In a shallow fan box, a radial wheel blows outward all round. This guide must gather the air on one side of the wheel and turn it along the side wall, towards the box's end.

Datum: the wheel's axis and the upper face of the deck below it; x across, y along, z up, in mm.
- Wheel: 380 across, clockwise from above, blades from z 13 to 88. Keep at least 10 clear of it.
- Collect the air from near x 0 on the −y side. Release it along the −x wall, heading towards +y.
- The side wall's inner fittings start at x −276.
- The box's top is at z 110. It stands on the deck, a thin sheet, clear of the top. A rivet head stands 1.9 above the deck at x −250, y −73.

The fan makes 240 Pa at a clean filter, and the unit is rated for 400 Pa, in air of 0 to 40 °C. People lift the unit by hand, so mass counts. 4,000 a year.

The passage beside the wheel should widen as it collects air, so the guide is a quarter circle set off the wheel's centre. Its mean radius is 220 mm. The gap to the wheel grows from about 20 mm on the −y side to 75 mm at the side wall.

- It stands 107 mm above the deck. That covers the full height of the blades and leaves 3 mm under the top, so the two sheets can't rattle together.
- The wall's lower edge is 1.9 mm above the deck. Left plain, it would pass over the rivet head at x −250, y −73 with only 0.1 mm to spare, and could buzz on it. So the edge has a notch there, 10 mm wide and 2 mm high, which leaves 2 mm above the head.
- Each end runs straight for 40 mm, because a foot can't be folded along a curve. The feet are 34 mm long and take two rivets each.
- The rated pressure over the whole face would be 400 Pa x 0.426 m x 0.105 m = 18 N, under 5 N of shear a rivet. It acts 54 mm above the deck, and the rivets sit 7.5 mm from the bend, so tipping pulls harder: 18 N x 54 mm / (4 x 7.5 mm) = 32 N a rivet. A 3.2 mm blind rivet holds several hundred.

The sheet is 0.91 mm aluminium 5052, laser cut, folded at the feet and rolled. The wall, 426 x 105 x 0.91 mm, weighs 0.11 kg, against 0.32 kg in steel.

The part in OpenSCAD (millimetres):

```openscad
// Air guide.

$fn = 96;

SHEET = 0.91;
BEND_R = 1;
HEAVY = 1.52;
SETBACK = SHEET + BEND_R;
RIVET_HOLE = 3.4;
GUIDE_X = -265;
GUIDE_Y = -210;
GUIDE_R = 220;
GUIDE_END = 40;
GUIDE_H = 107;
FOOT_L = 34;
FOOT_W = 16;
HEAD_AT = [-250, -73];  // a rivet head on the deck, under the wall
NOTCH_W = 10;
NOTCH_H = 2;
GUIDE_RIVETS = [
    for (s = [8, 26]) each [
        [GUIDE_X + GUIDE_R + GUIDE_END - s, GUIDE_Y + 9],
        [GUIDE_X + 9, GUIDE_Y + GUIDE_R + GUIDE_END - s]
    ]
];

function arc(c, r, from, to) =
    let (n = ceil($fn / 4))
    [for (i = [0 : n]) let (a = from + (to - from) * i / n) [c + r * cos(a), c + r * sin(a)]];

// The section of a sheet whose middle runs along +x and +y from a rounded corner at the origin.
module band(along_x, along_y, t, radius) {
    polygon(concat(
        arc(radius, radius + t / 2, 180, 270),
        [[along_x, -t / 2], [along_x, t / 2]],
        arc(radius, radius - t / 2, 270, 180),
        [[t / 2, along_y], [-t / 2, along_y]]
    ));
}

// A folded foot: its flat runs along +x, its upright along +y.
module folded(length, t = SHEET, r = BEND_R) {
    linear_extrude(length)
        band(FOOT_W, FOOT_W - t / 2, t, r + t / 2);
}

// Holes through the sheets that lie at these places.
module pierce(places, d) {
    for (p = places)
        translate(p)
            cylinder(d = d, h = 4 * HEAVY, center = true);
}

x = GUIDE_X + GUIDE_R + GUIDE_END;
y = GUIDE_Y + GUIDE_R + GUIDE_END;
z = SHEET / 2;

difference() {
    union() {
        translate([GUIDE_X, GUIDE_Y, SETBACK])
            linear_extrude(GUIDE_H - SETBACK)
                band(GUIDE_R + GUIDE_END, GUIDE_R + GUIDE_END, SHEET, GUIDE_R, $fn = 720);
        translate([x - FOOT_L, GUIDE_Y, z])
            rotate([90, 0, 90])
                folded(FOOT_L);
        translate([GUIDE_X, y, z])
            rotate([90, 0, 0])
                folded(FOOT_L);
    }
    pierce(GUIDE_RIVETS, RIVET_HOLE);
    // The notch in the wall's lower edge, square to the wall, over the rivet head.
    translate([HEAD_AT[0], HEAD_AT[1], SETBACK])
        rotate(atan2(HEAD_AT[1] - GUIDE_Y - GUIDE_R, HEAD_AT[0] - GUIDE_X - GUIDE_R))
            cube([4 * HEAVY, NOTCH_W, 2 * NOTCH_H], center = true);
}
```
